- 40,000 a year, two to each hand-worked lazy-tongs grabber, where they cross and pass motion from the handles to the jaws.
- Datum: the crossing pivot, at the link's middle. The handle pivot is at x = -20 mm and the jaw pivot at x = 20 mm, on one line.
- All three pins are 2 mm steel with a 2.3 mm knurl under the head. One copy holds the knurls; the other turns on the shanks.
- Its layer is 2 mm high.
- In the same layer, a handle runs parallel; its edge comes within 9.4 mm of this link's centre line when shut. When open, a jaw's shoulder comes within 3.96 mm of the centre of the end pivot at x = 20, from the side.
- Worst load: 16.6 N on each end pin and 33 N the other way on the middle pin, which bends the link with 311 N·mm at the middle.
- Indoor use by children. It must break free by hand from the flat set it is supplied in.

Bending at the middle hole governs. A bar 7.5 mm wide and 2 mm thick keeps 18.3 mm³ of section modulus beside a 2.1 mm hole, so 311 N·mm gives 17 MPa. I take 28 to 37 MPa as the strength of basswood plywood with its grain along the bar. At 6 mm wide the stress would be 27 MPa.

The jaw's shoulder sets the upper limit. A round end of 3.75 mm radius passes it with 0.2 mm to spare.

Laser cutting makes the outline and the three holes in one go. The holes are all 2.1 mm, which grips the knurl and runs on the shank, so the same link serves in either layer and either way round. The middle pin bears on 2 × 2 mm of wood at about 8 MPa.

A 0.5 mm tab at each round end holds the link in its set. What is left after breaking stands 0.1 mm proud, along the bar and away from the jaw.

The model, in CadQuery:

```python
"""Middle link. Round-ended bar with three pivot holes."""

import cadquery as cq

SHEET = 2  # basswood plywood, for every wooden piece
TAB = 0.5  # width of a tab
STUB = 0.1  # what stays of it on the piece
BAR = 7.5  # width of every bar
PITCH = 20  # pivot to pivot, on handles and middle links
PIN = 2  # the standard model shaft
PIVOT_HOLE = PIN + 0.1  # in both layers: tight on the knurl, a running fit on the shank

MIDDLE_LINK_TABS = [(PITCH + BAR / 2, 0), (-PITCH - BAR / 2, 0)]

tabs = cq.Workplane("XY").pushPoints(MIDDLE_LINK_TABS).rect(2 * STUB, TAB).extrude(SHEET)

link = (
    cq.Workplane("XY")
    .slot2D(2 * PITCH + BAR, BAR)
    .extrude(SHEET)
    .union(tabs)
    .cut(cq.Workplane("XY").rarray(PITCH, 1, 3, 1).circle(PIVOT_HOLE / 2).extrude(SHEET))
)

result = link
```
